- Holds a round pressure gauge in a controller's front panel, pulling its bezel against the front.
- Datum: back of the 1 mm steel panel, on the gauge's axis; distances run back.
- Panel: 40 mm hole. Case folds lie 25 mm above and below the axis; a rail lies 24 mm above it.
- Gauge: 39 mm body, its back at 18.5 mm. Two M3 studs, 9 mm long, stand on the back, 14 mm above and below the axis. A 12 mm neck in the middle carries the air fitting.
- An end cap's ledge lies 22 mm to the right.
- Load: 30 N forward when a hose is pushed onto the fitting.
- 3,000 a year; dry indoor air.

A plain U does the job: its legs stand on the panel and its web takes the two studs. I make it from 1.5 mm galvanised DX51D, laser cut and folded twice, which needs no coating and no tool of its own.

The legs stand above and below the gauge, 42 mm apart inside, so they clear the 39 mm body and land 1 mm outside the panel's hole. Over the outside they measure 45 mm, which leaves 1.5 mm under the rail. The clamp is 38 mm wide, 3 mm short of the cap's ledge.

Height matters most. At 21 mm overall the web's near face is 19.5 mm from the panel, 1 mm behind the gauge's back. The nuts therefore always pull on the bezel and never bottom on the gauge. A 14 mm hole clears the neck by 1 mm all round. The 30 N push bends the web by 15 × 7.75 = 116 N mm, only about 13 MPa beside that hole.

CAD program (CadQuery, mm):

```python
"""Gauge clamp. The legs stand on the back of the panel; nuts on the gauge's studs draw the bezel against its front.

z = 0 is the web's rear face, 21 mm behind the panel's back; z runs forward, to the panel.
"""

import cadquery as cq

M3_CLEAR = 3.4
GAUGE_STUDS = 28
CLAMP_T, CLAMP_W, CLAMP_SPAN, CLAMP_H, CLAMP_HOLE = 1.5, 38, 45, 21, 14


def rounded_block(span, height, radius):
    """Block as wide as the clamp, standing on z = 0, with its two lower edges along x rounded."""
    return (
        cq.Workplane("XY")
        .box(CLAMP_W, span, height, centered=(True, True, False))
        .edges("|X and <Z")
        .fillet(radius)
    )


# the inside radius of the bends is one thickness
inside = rounded_block(CLAMP_SPAN - 2 * CLAMP_T, CLAMP_H - CLAMP_T, CLAMP_T).translate((0, 0, CLAMP_T))

clamp = (
    rounded_block(CLAMP_SPAN, CLAMP_H, 2 * CLAMP_T)
    .cut(inside)
    .faces("<Z")
    .workplane(origin=(0, 0, 0))
    .hole(CLAMP_HOLE)
    .rarray(1, GAUGE_STUDS, 1, 2)
    .hole(M3_CLEAR)
)

result = clamp
```
